- Closes a 16 L disinfectant tank for good, and tightly.
- Datum: the tank's upper rim, z = 0, on the mast's axis. Liquid reaches z = -4.
- Tank, of PP: rim 310 × 296, corners 22, centred at y = 9, wall 2.5. A chimney's rim, inner radius 37.65, wall 2.5, lies in the same plane.
- Mast: 70 tube, pushed down on the axis and sealed by a 69.5 × 3 O-ring. The collar glued to it, 100.6 square at its foot, stands on the cover and keeps the O-ring in its seat from above, at z = 17.
- Filler at (64, -80): strainer with 50 body and 60 flange; plug cap for a 72 bore. Membrane vent for a 12 hole, 6.5 deep, at (-66, 0).
- Housing above: underside at z = 14, with a mouth from x = -110 to 110 and y = -126 to 108 for filler and mast, screwed down at (±120, -115) and (±120, 100). Fingers reach under its edges at x = ±110 to lift 25 kg; they need 20 of height.
- Spills must run off at the rear.
- 1,000 a year.

The tank is PP, so the cover is PP too and the two are butt-welded on a hot plate. Rim and chimney lie in one plane, so one plate melts both. The cover's finger wells hang 11 mm below that plane and its screw posts 2.5 mm, so the plate needs pockets for them on the cover's side, 15 and 6 mm deep.

The top is 2.5 thick and carries 3 mm weld ribs that match the tank's walls. A thin lip inside the outer rib traps the weld's bead. The chimney's rib stands 2 mm back from the mast's mouth, which keeps the bead off the tube.

A raised ring round the mast holds the O-ring. The filler's neck rises to z = 15, and four 3.5 mm holes inside it let air out while liquid pours in. With the cap fitted, only the membrane vent is open.

Two closed wells, 50 × 90 and 14 deep, give the fingers 22.5 mm under the housing. A curb round each keeps spills out. A rim round the whole cover leads them to a 20 mm gap at the rear.

Four posts take the housing's screws, about 61 N each when a full module is lifted.

The model, in CadQuery:

```python
"""Tank cover. Its two ribs are butt-welded to the tank's rim and chimney, and are drawn as welded.
With the cap in, only the membrane vent is open. Its own rim leads spills to a scupper at the rear, which is -y.
The origin lies on the floor, under the mast: the brief's z = 0, the tank's rim, is WELD_Z = 701 here."""

import cadquery as cq

SIDES = (-1, 1)
WALL = 3  # of the housing above
LEDGE_Z = 718
MOUTH_X = 110
HOUSING_SCREWS = [(i * 120, y) for i in SIDES for y in (-115, 100)]
MODULE_Y = 9
PP_WALL = 2.5
TANK_X = 155
TANK_Y = 148
TANK_R = 22
TANK_TOP = 704
TANK_COVER_TOP = TANK_TOP + PP_WALL
WELD_RIB = 3
FLASH_TRAP = 2
WELD_Z = TANK_TOP - WELD_RIB
SOCKET_TOP = 718
FILL_AT = (64, -80)
FILL_D = 50
NECK_D = 72
NECK_TOP = 716
BREATHERS, BREATHER_D = 4, 3.5  # inside the filler's neck, under the cap
VENT_AT, VENT_D, VENT_H = (-66, 0), 12, 4
SCUPPER_X, SCUPPER_W = 84, 20
HOLD_X, HOLD, HOLD_CURB = MOUTH_X, (50, 90, 14), 3  # a well for the fingers under each side of the housing's mouth
PILOT = 3.3
BOSS_D = 8.6
MAST_D = 70


def pad(z, half_x, half_y, radius, y=0, x=0):
    """A rounded rectangle at a height z."""
    sketch = cq.Sketch().rect(2 * half_x, 2 * half_y).vertices().fillet(radius).reset()
    return sketch.moved(cq.Location((x, y, z)))


def loft(*pads):
    """A solid through rounded rectangles."""
    return cq.Workplane("XY").placeSketch(*pads).loft()


def turned(points):
    """A profile of (radius, z) points, revolved about the z axis."""
    return cq.Workplane("XZ").polyline(points).close().revolve(360, (0, 0, 0), (0, 1, 0))


def peg(start, way, length, d, d_end=None):
    """A pin, boss or bore from a point along a direction; it tapers to d_end."""
    start, way = cq.Vector(*start), cq.Vector(*way)
    if d_end:
        return cq.Workplane(obj=cq.Solid.makeCone(d / 2, d_end / 2, length, start, way))
    return cq.Workplane(obj=cq.Solid.makeCylinder(d / 2, length, start, way))


def pilot(start, way, depth):
    """A cored hole for a tapping screw."""
    return peg(start, way, depth, PILOT + 0.15, PILOT - 0.15)


UP, DOWN = (0, 0, 1), (0, 0, -1)

MAST_MOUTH = MAST_D / 2 + 0.65
CHIMNEY_TOP = MAST_MOUTH + FLASH_TRAP  # the weld's bead stays clear of the mast
ORING_GAP = 2.5
ORING_SEAT = SOCKET_TOP - 4.2


def finger_well(side, wall):
    """One of the tank cover's two wells, grown by a wall."""
    return loft(*[
        pad(z, HOLD[0] / 2 + wall - less, HOLD[1] / 2 + wall - less, 8 + wall - less, x=side * HOLD_X)
        for z, less in ((TANK_COVER_TOP - HOLD[2] - wall, 1), (TANK_COVER_TOP, 0))
    ])


def edge(*rows):
    """A block that follows the cover's outline, inset at each height."""
    return loft(*[pad(z, TANK_X - less, TANK_Y - less, TANK_R - less, MODULE_Y) for z, less in rows])


def curb(x, *rows):
    """A block that follows a well's outline, grown at each height."""
    return loft(*[pad(z, HOLD[0] / 2 + more, HOLD[1] / 2 + more, 8 + more, x=x) for z, more in rows])


top, r, neck = TANK_COVER_TOP, MAST_D / 2, NECK_D / 2
brim, lip = LEDGE_Z - WALL - 0.5, PP_WALL + FLASH_TRAP

filler = turned([
    (neck - 0.2, top), (neck, NECK_TOP), (neck + PP_WALL - 0.4, NECK_TOP), (neck + PP_WALL - 0.2, top),
])

cover = cq.Workplane("XY").placeSketch(pad(WELD_Z, TANK_X, TANK_Y, TANK_R, MODULE_Y)).extrude(top - WELD_Z)
cover = cover.cut(edge((WELD_Z, PP_WALL), (TANK_TOP, PP_WALL + 0.1)))  # leaves the weld rib
cover = cover.union(
    cq.Workplane("XY", origin=(0, 0, WELD_Z)).circle(CHIMNEY_TOP + PP_WALL).circle(CHIMNEY_TOP).extrude(WELD_RIB)
)

# the flash trap's lip ends short of the hot plate
cover = cover.union(
    edge((WELD_Z + 1, lip + 0.1), (TANK_TOP, lip)).cut(edge((WELD_Z + 1, lip + 1.5), (TANK_TOP, lip + 1.6)))
)

# rim
scupper = (
    cq.Workplane("XZ")
    .polyline([
        (SCUPPER_X - SCUPPER_W / 2 - 1, brim),
        (SCUPPER_X - SCUPPER_W / 2, top),
        (SCUPPER_X + SCUPPER_W / 2, top),
        (SCUPPER_X + SCUPPER_W / 2 + 1, brim),
    ])
    .close()
    .extrude(TANK_Y)
)
cover = cover.union(edge((top, 0.5), (brim, 0.7)).cut(edge((top, 2.5), (brim, 2.3))).cut(scupper))

for side in SIDES:
    cover = cover.union(finger_well(side, PP_WALL)).cut(finger_well(side, 0))
for side in SIDES:  # a curb keeps spills out of each well
    cover = cover.union(
        curb(side * HOLD_X, (top, 2), (top + HOLD_CURB, 1.8))
        .cut(curb(side * HOLD_X, (top, 0), (top + HOLD_CURB, 0.2)))
    )

cover = cover.union(filler.translate((*FILL_AT, 0)))
cover = cover.union(peg((*VENT_AT, top), UP, VENT_H, VENT_D + 4.6, VENT_D + 4.2))
for at, d in (((0, 0), MAST_D + 3), (FILL_AT, FILL_D + 0.4), (VENT_AT, VENT_D)):
    cover = cover.cut(peg((*at, TANK_TOP), UP, PP_WALL + VENT_H, d))
cover = cover.cut(
    cq.Workplane("XY", origin=(*FILL_AT, top))
    .polarArray(neck - 3.5, 45, 360, BREATHERS)
    .circle(BREATHER_D / 2)
    .extrude(-(PP_WALL + 1))
)

# mouth of the mast's socket, with its O-ring's seat
groove = r + ORING_GAP
cover = cover.union(turned([
    (MAST_MOUTH, TANK_TOP), (r + 4, TANK_TOP), (r + 4.9, top), (r + 4.7, SOCKET_TOP),
    (groove + 0.6, SOCKET_TOP), (groove, SOCKET_TOP - 1.2), (groove, ORING_SEAT), (r + 0.75, ORING_SEAT),
]))

for x, y in HOUSING_SCREWS:
    cover = cover.union(peg((x, y, TANK_TOP + 1), UP, LEDGE_Z - WALL - TANK_TOP - 1, BOSS_D, BOSS_D - 0.4))
    cover = cover.union(peg((x, y, TANK_TOP + 1), DOWN, 6.5, BOSS_D, BOSS_D - 0.4))
    cover = cover.cut(pilot((x, y, LEDGE_Z - WALL), DOWN, 14))

result = cover
```
